- A removable cover on a robot's back. It carries what is wired there and opens the way to plugs and fuses.
- Datum: y to the robot's left from its middle, z from the floor. It fills a window of 245.2 x 151.2 mm centred at z = 129, with corners of about 10 mm.
- Frame: M4 threads at y = ±105, z = 62 and 196, in a face 7 mm inside the panel's outer face.
- Two charge strips outside, 29.4 V and 10 A, on 7 mm sleeves at y = ±60, z = 106 and 128.
- 16 mm bodies: stop button (92, 165), brake knob (101, 130), two ultrasonic cans (±13, 146).
- 13 mm camera (0, 168); rocker switch 19 x 12.7 (-92, 165).
- Warm air must escape.
- Above z = 198 a steel bar passes outside the cover, 2 mm from its face.
- 2,000 a year.

Charge strips that carry 10 A sit directly on this cover, so it is moulded in a flame-retardant ABS. At 2,000 a year a mould is justified, and every opening faces the direction in which it opens, so no hole needs a second operation.

The panel is a shallow tray with a 3 mm wall and a rim 7 mm deep that comes level with the frame's face. Four bosses around the M4 screws bear on the frame. Each stands only 0.7 mm from the rim's inner side, and mould steel that thin and 4 mm high is likely to break, so a web 5 mm wide fills the gap there. Beside the web the steel is at least 1.4 mm thick. The screw heads are countersunk and lie 0.2 mm under the surface, because the bar passes only 2 mm away at the height of the upper pair.

At 244 x 150 mm it leaves a 0.6 mm gap all round in its window. The holes are 0.2 mm over the button, knob, camera and cans, and 0.4 mm over the strips' sleeves. Two groups of five upright slots, 3 x 36 mm, let the air out on both sides of the sensors.

CAD program (build123d, mm):

```python
"""Service panel. It carries all that is wired on the base's back, and opens the way to the plugs and fuses."""

from math import radians, tan
from build123d import *

WALL = 3
CLEAR = {2: 2.4, 3: 3.4, 4: 4.5, 5: 5.5, 6: 6.6, 8: 8.4}  # clearance holes
SONAR_D = 16
SONAR_PITCH = 26
STRIP_Z = (106, 128)
STRIP_SCREW_Y = 60
STRIP_SCREWS = [(STRIP_SCREW_Y, 0), (-STRIP_SCREW_Y, 0)]
STRIP_SLEEVE = (7, 12, 1)
STOP_D, BASE_STOP, BASE_SWITCH, ROCKER_HOLE = 16, (92, 165), (-92, 165), (19.2, 12.9)
BRAKE_RELEASE = (101, 130)
VENT, VENT_PITCH, BASE_VENTS = (3, 36), 9, [(52, 158), (-52, 158)]
SERVICE, SERVICE_X, SERVICE_Z, REAR_LENS, REAR_SONAR = (244, 150), -243, 129, (0, 168), (0, 146)  # the service panel
SERVICE_SCREWS = [(y, z) for z in (62, 196) for y in (105, -105)]  # the lower pair, then the upper pair
CASTER_X = (173, -180)
BRIDGE = (112, 340)
FRAME_BACK = CASTER_X[1] - BRIDGE[0] / 2
LENS_D = 13
FORE = Plane.YZ.location
AFT = Plane((0, 0, 0), (0, -1, 0), (-1, 0, 0)).location
ON = (Align.CENTER, Align.CENTER, Align.MIN)
CUT = Mode.SUBTRACT


def across(x, points, way=FORE):
    """Places on a plane across the robot, from (y, z)."""
    return [Pos(x, y, z) * way for y, z in points]


def around(centres, points):
    return [(x + u, y + v) for x, y in centres for u, v in points]


def rounds(places, d, h, mode=Mode.ADD, draft=0):
    """Round bosses or holes from each place along its z axis, widening by the draft."""
    with Locations(*places):
        if draft:
            Cone(d / 2, d / 2 + h * tan(radians(draft)), h, align=ON, mode=mode)
        else:
            Cylinder(d / 2, h, align=ON, mode=mode)


def holes(places, d, depth):
    rounds(places, d, depth, CUT)


SONAR_CANS = [(SONAR_PITCH / 2, 0), (-SONAR_PITCH / 2, 0)]
SINK_D = 9
SERVICE_HEADS = across(SERVICE_X + 0.2, SERVICE_SCREWS, AFT)  # sunk, as the steel bar passes close to the upper pair


def sinks(heads):
    with Locations(*(head * Pos(0, 0, -SINK_D / 2) for head in heads)):
        Cone(0, SINK_D / 2 + 1, SINK_D / 2 + 1, align=ON, mode=CUT)


def service_body(inset=0):
    with BuildPart() as body:
        with BuildSketch(Plane.YZ.offset(SERVICE_X + inset)):
            with Locations((0, SERVICE_Z)):
                RectangleRounded(SERVICE[0] - 2 * inset, SERVICE[1] - 2 * inset, 10 - inset)
        extrude(amount=FRAME_BACK - SERVICE_X, taper=-1)
    return body.part


depth = FRAME_BACK - SERVICE_X
with BuildPart() as panel:
    add(service_body())
    add(service_body(WALL), mode=CUT)
    rounds(across(FRAME_BACK, SERVICE_SCREWS, AFT), CLEAR[4] + 4, depth - 1, draft=1)
    with BuildSketch(Plane.YZ.offset(SERVICE_X + 1)):  # webs from the bosses to the rim, in place of a thin blade of mould steel
        with Locations(*[(y, z + (3 if z > SERVICE_Z else -3)) for y, z in SERVICE_SCREWS]):
            Rectangle(5, 6)
    extrude(amount=depth - 1, taper=1)
    holes(across(SERVICE_X, SERVICE_SCREWS), CLEAR[4], depth)
    sinks(SERVICE_HEADS)
    holes(across(SERVICE_X, [(y, z) for z in STRIP_Z for y, _ in STRIP_SCREWS]), STRIP_SLEEVE[0] + 0.4, WALL)
    holes(across(SERVICE_X, [BASE_STOP, BRAKE_RELEASE]), STOP_D + 0.2, WALL)
    holes(across(SERVICE_X, [REAR_LENS]), LENS_D + 0.2, WALL)
    holes(across(SERVICE_X, around([REAR_SONAR], SONAR_CANS)), SONAR_D + 0.2, WALL)
    with BuildSketch(Plane.YZ.offset(SERVICE_X)):
        with Locations(BASE_SWITCH):
            Rectangle(*ROCKER_HOLE)
        with Locations(*BASE_VENTS):
            with GridLocations(VENT_PITCH, 1, 5, 1):
                SlotOverall(VENT[1], VENT[0], rotation=90)
    extrude(amount=WALL, mode=CUT)

result = panel.part
```
